Needed: the piece that joins a bought swivel castor to its lifting arms. The castor carries the front of a 480 kg robot while it changes rows.

Datum is the castor's swivel axis and the top of its plate. That plate is 100 mm along the arms and 85 across, with four M8 holes at 80 × 60 mm. The two arms are upright plates, 8 mm thick with 110 mm between them, centred on the axis. Their straight lower edges run from 62 mm on the pivot side to 50 mm beyond the axis, parallel to the castor's plate and 8 mm above it.

The castor pushes up with 1.4 kN. Its wheel trails the axis by 38 mm in any direction, so the load also tilts the plate. The floor is wet concrete. Quantity: 25 a year.

The arms' edges lie 8 mm above the castor's plate, so an 8 mm flat plate fills the space. It is cut by laser from S355 and welded under both arms.

Across the arms it measures 142 mm. The arms' outer faces are 126 mm apart, which leaves an 8 mm ledge each side for the outer weld. Along the arms it is 116 mm, so the 9 mm holes at 80 × 60 mm keep 18 mm from centre to edge. The bolts sit 25 mm inside the arms' inner faces, which leaves room for their heads and a socket.

The worst case is the wheel trailing sideways. The direct load bends the plate with 20 N·m and the 38 mm offset adds 13. Through the holes the section is (116 − 2 × 9) × 8²/6 = 1045 mm³, so that is 32 MPa, far below yield. The corners have 8 mm radii.

The model, in build123d:

```python
"""Castor seat."""

from build123d import *

SIDES = (1, -1)
CLEAR = {3: 3.4, 4: 4.5, 5: 5.5, 6: 6.6, 8: 9, 10: 11, 12: 13.5}
PLATE_T = 8
CASTOR_ARM_X = 55
CASTOR_HOLES = (80, 60)


def corners(width, length):
    return [(a * width / 2, b * length / 2) for b in SIDES for a in SIDES]


def holes(d, points):
    """Round holes in the sketch that is being drawn."""
    with Locations(*points):
        Circle(d / 2, mode=Mode.SUBTRACT)


with BuildPart() as seat:
    with BuildSketch():
        RectangleRounded(116, 2 * (CASTOR_ARM_X + PLATE_T + 8), 8)
        holes(CLEAR[8], corners(*CASTOR_HOLES))
    extrude(amount=PLATE_T)

result = seat.part
```
